Needed: 1,000 a year of a beam 1,240 mm long that slides through a fixed head and carries 30 kg on its end, 335 N m at the head when level, with at most 1 mm of added sag at the payload. From its middle and underside, a guide rail 23 mm wide sits at height 56 with M6 screws every 60 mm, and beyond each end of it a buffer holder takes two more M6, 601 and 613 mm from the beam's middle; the carriages on the rail are 48 mm wide and rise to 96. A 62 mm steel strip closes the top at 92, held by magnetic strips 3 x 2 mm at ±28. On one side a 75 mm belt runs at mid-height 47, its back 42 mm from the middle, with clamps that need a guide and M6 threads. The other side offers two 8 mm T-slots 40 mm apart. End plates take M5 screws, and the whole must pass a window 100 x 120 mm.

A constant section with slots, channels and hollows is work for an extrusion, and 6063-T6 gives thin walls and clean slots. I use 90 x 92 mm of the window. With the steel rail screwed on, I estimate a second moment of about 2.6 million mm⁴, reckoned as aluminium, and 0.8 mm of sag, to be tested.

The chamber's mouth is 50 mm wide, 1 mm clear of the carriage on each side. A 4 mm wall divides it from the belt channel, whose floor has a 16 mm keyway for the clamps. Ribs under the rail and behind the keyway give the M6 threads 13 and 11 mm of depth.

An extruded face is not true enough for a rail, so the die leaves stock there. The bed is routed 24 mm wide, with a shoulder to push the rail against, in the same set-up as the ends. The screw channels for the M5 come with the section and need tapping, two of them also a dowel seat at each end.

The part in CadQuery (millimetres):

```python
"""Profile."""

import cadquery as cq

TAP_DRILL = {3: 2.5, 5: 4.2, 6: 5, 8: 6.8}
EDGE = 0.5  # broken edges and lead-ins
STROKE = 800
PROFILE_L, PROFILE_W, PROFILE_H, PROFILE_R = 1240, 90, 92, 3
PROFILE_FILLET = 0.6
SLOT_MOUTH, SLOT_LIP, SLOT_WIDE, SLOT_SIDE, SLOT_FLOOR = 8.2, 4.5, 20, 7, 12.25  # slot I8
SLOT_PITCH, SLOT_MID_Z = 40, 44.5
CHAMBER_MOUTH, CHAMBER_Y, CHAMBER_Z, CHAMBER_LIP = 50, -30, 60, 5  # guide chamber
CHANNEL_Y, CHANNEL_H = 29, 79  # belt channel
KEYWAY_Y, KEYWAY_H = 26, 16  # guides the belt clamps
MAGNET_Y = 28
MAGNET_W = 3
MAGNET_T = 2
MAGNET_GROOVE = MAGNET_T + 0.2  # the cover strip seals on the lands beside it
RAIL_RIB_W, RAIL_RIB_Z = 14, 43  # takes the rail screws
NEAR_VOID = [(-33, 6), (-35, 11), (-35, 13), (-29.5, 18.5), (-29.5, 30.5), (-36.5, 37.5), (-40.5, 37.5), (-40.5, 51.5),
             (-36.5, 51.5), (-32, 56), (-15, 56), (-15, 51)]
LOCK_RIB_Y = 15  # a rib behind the keyway takes the belt clamps' lock screws
FAR_VOID = [(LOCK_RIB_Y, 51), (LOCK_RIB_Y, 41), (20, 41), (25, 36), (25, 23), (19, 23), (19, 13), (25, 13), (25, 6)]
CAP_SCREWS = [(20.5, 54.5), (24, 18), (-38.5, 86.5), (-39, 6)]
CAP_THREAD = 23  # M5 in the profile's screw channels
CAP_DOWELS = CAP_SCREWS[1:3]  # hollow, round two screws; they centre the payload's face and take its shear
CAP_DOWEL_D = 7
CAP_DOWEL_SEAT = 4.5
RAIL_W = 23
RAIL_Z = 56
RAIL_PITCH = 60
RAIL_HOLES = 19
RAIL_BED_W = 24  # the rail lies against the near shoulder
BELT_Z = 47
LOCK_X = 573.5
LOCK_PITCH = 13
DOWEL_PLAY = 0.02
NOSE_X = 162
BUFFER_L = 24
BUFFER_X = STROKE / 2 + NOSE_X
HOLDER_X = BUFFER_X + BUFFER_L
HOLDER_SCREW_X = (15, 27)
SIDES = (-1, 1)


def area(sketch, u0, u1, v0, v1, mode="a"):
    """A rectangle between limits, in the sketch."""
    return sketch.push([((u0 + u1) / 2, (v0 + v1) / 2)]).rect(abs(u1 - u0), abs(v1 - v0), mode=mode).reset()


RAIL_XS = [(k - (RAIL_HOLES - 1) / 2) * RAIL_PITCH for k in range(RAIL_HOLES)]
HOLDER_XS = [side * (HOLDER_X + x) for side in SIDES for x in HOLDER_SCREW_X]
LOCK_XS = [a * LOCK_X + b * LOCK_PITCH / 2 for a in SIDES for b in SIDES]


def profile_section():
    """The section in y and z."""
    half = [(SLOT_MOUTH / 2, -1), (SLOT_MOUTH / 2, SLOT_LIP), (SLOT_WIDE / 2, SLOT_LIP), (SLOT_WIDE / 2, SLOT_SIDE),
            (SLOT_WIDE / 2 - SLOT_FLOOR + SLOT_SIDE, SLOT_FLOOR)]
    slot = half + [(-u, v) for u, v in half[::-1]]
    rib = [(-RAIL_RIB_W / 2, NEAR_VOID[-1][1]), (-RAIL_RIB_W / 2, RAIL_RIB_Z), (RAIL_RIB_W / 2, RAIL_RIB_Z), (RAIL_RIB_W / 2, FAR_VOID[0][1])]
    void = (NEAR_VOID + rib + FAR_VOID)[::-1]
    section = area(cq.Sketch(), -PROFILE_W / 2, PROFILE_W / 2, 0, PROFILE_H)
    for side in SIDES:
        mid_z = SLOT_MID_Z + side * SLOT_PITCH / 2
        points = [(v - PROFILE_W / 2, mid_z - u) for u, v in slot]
        section.polygon(points + points[:1], mode="s")
    area(section, -CHAMBER_MOUTH / 2, CHAMBER_MOUTH / 2, CHAMBER_Z, PROFILE_H, "s")
    area(section, CHAMBER_Y, 0, CHAMBER_Z, PROFILE_H - CHAMBER_LIP, "s")
    area(section, CHANNEL_Y, PROFILE_W / 2, BELT_Z - CHANNEL_H / 2, BELT_Z + CHANNEL_H / 2, "s")
    area(section, KEYWAY_Y, CHANNEL_Y, BELT_Z - KEYWAY_H / 2, BELT_Z + KEYWAY_H / 2, "s")
    section.push([(side * MAGNET_Y, PROFILE_H) for side in SIDES]).rect(MAGNET_W + 0.2, 2 * MAGNET_GROOVE, mode="s").reset()
    section.polygon(void + void[:1], mode="s").clean()
    corner = lambda v: abs(v.X) > PROFILE_W / 2 - EDGE and abs(v.Y - PROFILE_H / 2) > PROFILE_H / 2 - EDGE
    square = lambda v: abs(v.Y - PROFILE_H + MAGNET_GROOVE) < 0.01  # floors of the magnet grooves
    section.vertices().filter(lambda v: not corner(v) and not square(v)).fillet(PROFILE_FILLET).reset()
    section.vertices().filter(corner).fillet(PROFILE_R).reset()
    area(section, -RAIL_W / 2, RAIL_BED_W - RAIL_W / 2, RAIL_Z, CHAMBER_Z, "s")  # rail bed
    section.push(CAP_SCREWS).circle(TAP_DRILL[5] / 2, mode="s").reset()  # screw channels
    return section.clean()


profile = (
    cq.Workplane("YZ", origin=(-PROFILE_L / 2, 0, 0))
    .placeSketch(profile_section())
    .extrude(PROFILE_L)
    .copyWorkplane(cq.Workplane("XY", origin=(0, 0, RAIL_Z)))
    .pushPoints([(x, 0) for x in RAIL_XS + HOLDER_XS])
    .hole(6, RAIL_Z - RAIL_RIB_Z)  # M6 through the rib
    .copyWorkplane(cq.Workplane("ZX", origin=(0, KEYWAY_Y, BELT_Z)))
    .pushPoints([(0, x) for x in LOCK_XS])
    .hole(6, KEYWAY_Y - LOCK_RIB_Y)  # M6 through, for the belt clamps
)
for side in SIDES:
    end = cq.Workplane(cq.Plane((side * PROFILE_L / 2, 0, 0), (0, side, 0), (side, 0, 0)))
    dowel_d = CAP_DOWEL_D + DOWEL_PLAY
    profile = (
        profile.copyWorkplane(end)
        .pushPoints([(side * y, z) for y, z in CAP_SCREWS])
        .hole(5, CAP_THREAD)
        .copyWorkplane(end)
        .pushPoints([(side * y, z) for y, z in CAP_DOWELS])
        .cskHole(dowel_d, dowel_d + 2 * EDGE, 90, CAP_DOWEL_SEAT)
    )

result = profile
```
